We need the shaft of a frameless motor that drives a strain-wave gear in a prosthetic joint. It turns at up to 5,400 rpm with 4 N m peak, and takes 160 N of thrust either way.

All positions are from the end that carries the gear's cam hub. That hub has a 17.02 mm recess, 2 mm deep, and four M3 screws on an 11 mm circle. A 17 mm lip seal runs at 3.8 to 6.8 mm. Two bearings of 17 mm bore lie at 8 to 13 mm and 33 to 38 mm; the front one takes the thrust, the rear one floats in its housing. The rotor is a ring of 30 mm bore, from 12.5 to 29.5 mm, and a fixed nose of 29 mm reaches 0.5 mm into it. At 44 mm a magnet carrier, 10 mm across with a 6 mm spigot, ends the train. Four shafts a year, and low inertia helps.

A lip seal and two bearings run on this shaft, so it is 42CrMo4, turned from both ends, induction-hardened and ground to 17.01 mm at the journals.

The front bearing's inner ring sits between a 19.5 mm shoulder and a snap-ring groove, which holds the thrust both ways. The rotor is bonded on a 29.96 mm seat and stops against a 33 mm collar. The seat starts 1 mm inside the rotor, which leaves room for the fixed nose.

The cam hub's four M3 threads carry 4 / (4 x 0.0055) = 180 N each at peak torque, which the clamped joint takes easily. Their drilled holes end about 2 mm short of a 6.05 mm bore from the other end. That bore takes the magnet carrier's spigot and saves mass. Twelve 4 mm holes along the rotor seat take off more inertia, where the steel carries little.

CAD program (CadQuery, mm):

```python
"""Rotor shaft. Carries wave generator, rotor and magnet carrier; the front bearing's inner ring lies between a shoulder and a snap ring.

The cam hub's end is at z = -1, so each z here is 1 mm less than the brief's position."""

import cadquery as cq

LEAD_IN = 0.5
SHAFT_PCD = 11
ROTOR_BORE = 30
ROTOR = (11.5, 28.5)
BOND = 0.04  # glue gap on a diameter
JOURNAL_D = 17
BEARING_W = 5
SHOULDER_D = 19.5
FRONT_BEARING = 7
REAR_BEARING = 32
SNAP_GROOVE = (16.2, 1.3)
ROTOR_SEAT = 12.5
SHAFT_END, SHAFT_TIP, TIP_D, COLLAR_D, COLLAR_TOP, SHAFT_HOLLOW = -1, 43, 10, 33, 30, 11
EDGE = 0.3  # chamfer of the collar and the tip
ROTOR_HOLES = (24, 12, 4)  # circle, number and diameter of the holes that lighten the rotor's seat
MAGNET_SEAT = 6.05
TIGHT = 0.02
SHAFT_TAPS = (3, 0.5, 7)  # diameter, pitch and depth of the wave generator screws' threads

front, rear = FRONT_BEARING + BEARING_W, REAR_BEARING + BEARING_W
journal, groove, width = (JOURNAL_D + TIGHT / 2) / 2, SNAP_GROOVE[0] / 2, SNAP_GROOVE[1]
shoulder, seat, collar, tip = SHOULDER_D / 2, (ROTOR_BORE - BOND) / 2, COLLAR_D / 2, TIP_D / 2

shaft = (
    cq.Workplane("XZ")
    .polyline([
        (0, SHAFT_END),
        (journal - LEAD_IN, SHAFT_END),
        (journal, SHAFT_END + LEAD_IN),
        (journal, FRONT_BEARING - width),
        (groove, FRONT_BEARING - width),
        (groove, FRONT_BEARING),
        (journal, FRONT_BEARING),
        (journal, front),
        (shoulder, front),
        (shoulder, ROTOR_SEAT),
        (seat - LEAD_IN, ROTOR_SEAT),
        (seat, ROTOR_SEAT + LEAD_IN),
        (seat, ROTOR[1]),
        (collar, ROTOR[1]),
        (collar, COLLAR_TOP - EDGE),
        (collar - EDGE, COLLAR_TOP),
        (shoulder, COLLAR_TOP),
        (shoulder, REAR_BEARING),
        (journal, REAR_BEARING),
        (journal, rear - LEAD_IN),
        (journal - LEAD_IN, rear),
        (tip, rear),
        (tip, SHAFT_TIP - EDGE),
        (tip - EDGE, SHAFT_TIP),
        (MAGNET_SEAT / 2, SHAFT_TIP),
        (MAGNET_SEAT / 2, SHAFT_HOLLOW),
        (0, SHAFT_HOLLOW),
    ])
    .close()
    .revolve(360, (0, 0, 0), (0, 1, 0))
)

# wave generator screws: thread, core drill and drill point
tap_d, pitch, tap_depth = SHAFT_TAPS
core_d, core_depth = tap_d - pitch, tap_depth + 4 * pitch
tap = (
    cq.Workplane("XZ")
    .polyline([
        (0, 0),
        (tap_d / 2, 0),
        (tap_d / 2, tap_depth),
        (core_d / 2, tap_depth),
        (core_d / 2, core_depth),
        (0, core_depth + 0.3 * core_d),
    ])
    .close()
    .revolve(360, (0, 0, 0), (0, 1, 0))
    .val()
)
taps = (
    cq.Workplane("XY", origin=(0, 0, SHAFT_END))
    .polarArray(SHAFT_PCD / 2, 0, 360, 4)
    .eachpoint(lambda loc: tap.moved(loc), True)
)

# lightening holes
circle_d, count, hole_d = ROTOR_HOLES
lightening = (
    cq.Workplane("XY", origin=(0, 0, ROTOR_SEAT))
    .polarArray(circle_d / 2, 180 / count, 360, count)
    .circle(hole_d / 2)
    .extrude(COLLAR_TOP - ROTOR_SEAT)
)

result = shaft.cut(taps).cut(lightening)
```
